When our drone is folded, each arm has to be held by the hinge next to it while the pickup drives over rough tracks. Design the piece that holds it.

It swings on an upright M3 x 55 bolt through a lug 24 mm high, whose round end is 9 mm across, with a spring washer of 0.55 mm working height above and below the lug. The bolt's head and nut seat 25 mm above and below the lug's middle. The folded arm is a level carbon tube, 30 mm across, whose axis passes 52 mm from the bolt at the lug's mid-height. Measured along the arm, the clip takes it 280 mm from the arm's own pivot, and the motor is 375 mm from that pivot. With its motor the arm weighs about 0.9 kg. The pilot pushes it in and pulls it out sideways, by hand, with no more than 50 N at the motor. It works outdoors and gets wet. Each drone has six; 30,000 a year.

A snap jaw needs no latch and no second hand, and moulding gives the jaw and its hinge fork in one piece. PA6-GF30 keeps the fork stiff on its long bolt, but allows little strain, so the snap is shallow.

The mouth is 27.6 mm for a 30 mm tube, so each jaw bends 1.2 mm. With jaws 2.7 mm thick and about 21 mm of free arc, a straight beam gives 1.5 x 2.7 x 1.2 / 21² = 1.1% strain. I estimate 20 to 40 N at the motor; both are to be tested. Flared lips lead the tube in.

The fork's barrels fill the height from the washers to the bolt's head and nut. The shank narrows from there to the jaws. The clip is 10 mm thick, and pockets from both faces leave a web of about 2.6 mm, which keeps the walls even. It parts in its middle plane, and two side pins form the bolt's bores.

The model, in CadQuery:

```python
"""Stowage clip. Its pin is the y axis; the jaws open toward +x. Each bends 1.2 to let the tube through, which should take 20 to 40 N at the motor."""

import math
import cadquery as cq

DRAFT = 0.6  # degrees, on the outline, mouth, slot and bores; the pockets have 1
EAR_GAP = 12
EAR_TOP = 25
TUBE_D = 30
CLIP_REACH = 52
CLIP_T = 10
CLIP_MOUTH = 27.6
CLIP_JAW = 2.7
CLIP_WAIST, JAW_ROOT = 13, CLIP_REACH - 12
CLIP_WAVE = 0.55
SIDES = (1, -1)
UP = (0, 0, 1)


def slope(degrees):
    return math.tan(math.radians(degrees))


def both_sides(half):
    """A closed outline from its right half, which runs upward."""
    return [*half, *((-x, y) for x, y in reversed(half) if x)]


def inset(points, by):
    """An anticlockwise outline with every side moved inward."""
    corners = [cq.Vector(x, y) for x, y in points]
    along = [(b - a).normalized() for a, b in zip(corners, corners[1:] + corners[:1])]
    normals = [cq.Vector(-d.y, d.x) for d in along]
    moved = [p + (normals[k - 1] + normals[k]) * (by / (1 + normals[k - 1].dot(normals[k]))) for k, p in enumerate(corners)]
    return [(p.x, p.y) for p in moved]


def oblong(x0, x1, y0, y1):
    return [(x0, y0), (x1, y0), (x1, y1), (x0, y1)]


def drafted(points, z0, z1, draft=DRAFT):
    """A prism from z0 to z1 that has the outline at z0 and leans in away from it."""
    a = [cq.Vector(x, y, z0) for x, y in points]
    b = [cq.Vector(x, y, z1) for x, y in inset(points, abs(z1 - z0) * slope(draft))]
    sides = [[a[k - 1], a[k], b[k], b[k - 1]] for k in range(len(a))]
    faces = [cq.Face.makeFromWires(cq.Wire.makePolygon(corners, close=True)) for corners in (a[::-1], *sides, b)]
    return cq.Solid.makeSolid(cq.Shell.makeShell(faces))


def peg(at, d, length, way=UP, draft=0):
    """A round boss or core pin that is d across at `at` and narrows along its way."""
    at, way = cq.Vector(*at), cq.Vector(*way)
    if draft:
        return cq.Solid.makeCone(d / 2, d / 2 - length * slope(draft), length, at, way)
    return cq.Solid.makeCylinder(d / 2, length, at, way)


jaw, gap, half, centre = TUBE_D / 2 + 0.05, EAR_GAP + CLIP_WAVE, CLIP_T / 2, (CLIP_REACH, 0, 0)
throat = CLIP_MOUTH / 2
shank = [(x, -y) for y, x in both_sides([(EAR_TOP - 0.2, 0), (EAR_TOP - 0.2, 14), (CLIP_WAIST, 27), (CLIP_WAIST, JAW_ROOT)])]
lips = [(CLIP_REACH + x, -y) for y, x in both_sides([(throat + CLIP_JAW, 2), (throat + CLIP_JAW, 9), (20.5, 21)])]
mouth = [(CLIP_REACH + x, -y) for y, x in both_sides([(throat, 0), (throat, 9), (18, 22)])]
side = [oblong(8, 15, 5.7, 13.3), oblong(17, 24, 5.7, 13.3), [(26, 5.7), (34, 5.7), (36.5, 11), (26, 11)],
        [(6, 15.3), (21.5, 15.3), (13.3, 22.5), (6, 22.5)]]
cells = [*(oblong(x, x + 7, -3.8, 3.8) for x in (8, 17, 26)), *side, *([(x, -y) for x, y in reversed(cell)] for cell in side)]

# The upper half, from the parting plane z = 0
clip = (
    cq.Workplane(obj=drafted(shank, 0, half))
    .union(cq.Workplane(obj=peg(centre, 2 * (jaw + CLIP_JAW), half, draft=DRAFT)))
    .union(cq.Workplane(obj=drafted(lips, 0, half)))
    .cut(cq.Workplane(obj=drafted(mouth, 0, CLIP_T, -DRAFT)))
    .cut(cq.Workplane(obj=drafted(oblong(-1, 5.6, -gap - 0.2, gap + 0.2), 0, CLIP_T, -DRAFT)))
    .cut(cq.Workplane(obj=peg(centre, 2 * jaw, CLIP_T, draft=-DRAFT)))
)
for cell in cells:
    clip = clip.cut(cq.Workplane(obj=drafted(cell, CLIP_T, 1.3, draft=1)))
clip = clip.union(clip.mirror("XY"))

# Ears and their pin bores
for s in SIDES:
    clip = clip.union(cq.Workplane(obj=peg((0, s * gap, 0), CLIP_T + 0.4, EAR_TOP - gap, (0, s, 0))))
for s in SIDES:
    clip = clip.cut(cq.Workplane(obj=peg((0, s * EAR_GAP, 0), 3.1, EAR_TOP, (0, s, 0), -DRAFT)))

result = clip
```
